The lowest of three panels on the back of a mains-powered console. Datum: the centre of the flat they lie on; x to the right seen from behind, y up the slope.

- The flat is about 205 wide and reaches down to y −200. Its opening is 152 wide and starts at y −176. The next panel begins at y −81.
- Threads for M4 at x ±86, y −177 and −97, with up to 0.7 mm of scatter.
- It carries an 80 mm fan behind it (bore 76.4, fixings 71.5 square) with a filter in front, and a C14 inlet: cut-out 27.5 × 47.5, M3 fixings 20 mm to each side of its middle. Both must pass the opening.
- It must be earthed and must not burn.
- The mains plug pushes and pulls with about 50 N.
- 300 a year.

It has to be earthed, fireproof and flat, so it is laser-cut from 2 mm steel and powder coated. An earth stud is welded on, and masked for the coating.

The blank is 196 × 110 mm, from y −192 to −82. It overlaps the opening by 16 mm below, and leaves 1 mm to the next panel. The screw holes are 5.5 mm, to allow for the threads' scatter.

The fan sits at x −28, y −132, where its frame clears the opening by 8 mm at the side and 4 mm below. The inlet goes beside it at x 45, y −122.

The grille is cut straight into the sheet: eight slots, 6 mm high with 2 mm bars. They open about 2,180 mm² of the fan's ring, some 60% of it.

The plug's 50 N bends the panel between its screws: 1,561 N·mm on the 62.5 mm left beside the inlet is 37 MPa.

The part in build123d (millimetres):

```python
"""Mains panel."""

import math
from build123d import *

PANEL_W, PANEL_T, PANEL_R, PANEL_SCREW_X = 196, 2, 8, 86
MAINS_PANEL, SERVICE_COVER, SOCKET_PANEL = (-192, -82), (-81, 91), (92, 192)  # from, to, up the slope
PANEL_SCREWS = {MAINS_PANEL: (-177, -97), SERVICE_COVER: (-66, 5, 76), SOCKET_PANEL: (107, 177)}
FAN_AT, INLET_AT = (-28, -132), (45, -122)
PANEL_HOLE = 5.5
FAN_PITCH = 71.5
FAN_BORE = 76.4
INLET_CUT = (27.5, 47.5)
INLET_SCREW_X = 20
CLEAR = {3: 3.4, 4: 4.5, 5: 5.5, 6: 6.6, 8: 9}
SIDES = (-1, 1)


def grid(width, depth):
    return [(x * width / 2, y * depth / 2) for x in SIDES for y in SIDES]


FAN_HOLES = [(FAN_AT[0] + x, FAN_AT[1] + y) for x, y in grid(FAN_PITCH, FAN_PITCH)]
INLET_HOLES = [(INLET_AT[0] + side * INLET_SCREW_X, INLET_AT[1]) for side in SIDES]


def panel_blank(span):
    with BuildSketch() as blank:
        with Locations((0, sum(span) / 2)):
            RectangleRounded(PANEL_W, span[1] - span[0], PANEL_R)
        with Locations(*[(side * PANEL_SCREW_X, y) for y in PANEL_SCREWS[span] for side in SIDES]):
            Circle(PANEL_HOLE / 2, mode=Mode.SUBTRACT)
    return blank.sketch


with BuildPart() as panel:
    with BuildSketch():
        add(panel_blank(MAINS_PANEL))
        for y in range(-28, 29, 8):  # grille behind the filter
            with Locations((FAN_AT[0], FAN_AT[1] + y)):
                SlotOverall(round(2 * math.sqrt((FAN_BORE / 2 - 2) ** 2 - y ** 2)), 6, mode=Mode.SUBTRACT)
        with Locations(INLET_AT):
            RectangleRounded(*INLET_CUT, 1.5, mode=Mode.SUBTRACT)
        for d, places in ((CLEAR[4], FAN_HOLES), (CLEAR[3], INLET_HOLES)):
            with Locations(*places):
                Circle(d / 2, mode=Mode.SUBTRACT)
    extrude(amount=PANEL_T)

result = panel.part
```
